Under the thumb slider of a sandwich maker sits the catch that holds the front of a removable cooking plate. This brief covers that catch.

Datum: plate centre, on the plane where the plates meet; y to the hinge, z up, mm.

- Plate's lug: 13 wide, top z −6.3, tip y −68.5. Hold it down against 4 N; free it when drawn 4 forward. When the plate is pressed in, the lug's ramp pushes the catch forward.
- Slider: neck 7 diameter at (0, −75), end face z −10, ST2.2 screw; pad's underside z −5.
- Runners: x ±8 to ±11, faces z −9.8.
- Rear stops: x ±7.2 to ±12, y −72.2.
- Spring: 6 outside, 0.5 wire, axis z −10.5, bears at y −78.5 with 3 to 6 N and must stay centred.
- Steam, crumbs, about 150 °C.
- Two in each product: 400,000 a year.

A thin, hard-wearing edge has to slide over a cast lug in steam, so I use 304 stainless strip, 1 mm thick, from a progressive die.

The slider's neck ends at z −10 but the lug's top is at z −6.3, so two bends crank the strip upward. The nose then lies on the lug and stays 0.3 mm under the slider's pad. It reaches y −66.3, which is 2.2 mm over the lug. Drawn back 4 mm, it clears the lug by 1.8 mm. The upright part of the crank stands 0.9 mm in front of the lug's tip.

Wings 22 mm wide run under the runners, and their rear edges meet the stops. At the front a spigot 4.4 mm wide and 4 mm long enters the spring's 5 mm bore and keeps it centred. One 2.5 mm hole takes the screw. All outline corners are rounded by 0.5 mm.

CAD program (CadQuery, mm):

```python
"""Catch tongue. The cranked steel catch under a slider."""

import cadquery as cq

LUG_W = 13
NECK_W = 7
NECK_Y = -75
SPIGOT_L = 4
TONGUE_HOLE = 2.5
NOSE_Y = -66.3
NOSE_Z = -6.3
TONGUE_T, TONGUE_Z, CRANK_Y, WING_X, WING_Y = 1, -10, -70.4, 11, -72.2
CATCH_SPRING_D = 6
CATCH_SPRING_WIRE = 0.5
SHOULDER_Y = NECK_Y - NECK_W / 2


def bent_strip(start, t, r):
    """The section of the cranked strip from start to the nose, bent with inside radius r."""
    outer = r + t
    return (
        cq.Workplane("YZ")
        .moveTo(start, TONGUE_Z - t)
        .lineTo(CRANK_Y + t - outer, TONGUE_Z - t)
        .tangentArcPoint((outer, outer))
        .lineTo(CRANK_Y + t, NOSE_Z - r)
        .tangentArcPoint((r, r))
        .lineTo(NOSE_Y, NOSE_Z)
        .lineTo(NOSE_Y, NOSE_Z + t)
        .lineTo(CRANK_Y + outer, NOSE_Z + t)
        .tangentArcPoint((-outer, -outer))
        .lineTo(CRANK_Y, TONGUE_Z + r)
        .tangentArcPoint((-r, -r))
        .lineTo(start, TONGUE_Z)
        .close()
    )


def tongue_plan(tip):
    """Spring spigot, two wings, and the nose out to tip."""
    spigot = CATCH_SPRING_D / 2 - CATCH_SPRING_WIRE - 0.3
    right = [
        (spigot, SHOULDER_Y - SPIGOT_L),
        (spigot, SHOULDER_Y),
        (WING_X, SHOULDER_Y),
        (WING_X, WING_Y),
        (LUG_W / 2, WING_Y),
        (LUG_W / 2, tip),
    ]
    left = [(-x, y) for x, y in reversed(right)]
    return cq.Workplane("XY").polyline(right + left).close()


plan = tongue_plan(NOSE_Y).extrude(2 * TONGUE_Z).edges("|Z").fillet(TONGUE_T / 2)
hole = (
    cq.Workplane("XY", origin=(0, NECK_Y, TONGUE_Z))
    .circle(TONGUE_HOLE / 2)
    .extrude(-TONGUE_T)
)

result = (
    bent_strip(SHOULDER_Y - SPIGOT_L, TONGUE_T, TONGUE_T)
    .extrude(WING_X, both=True)
    .intersect(plan)
    .cut(hole)
)
```
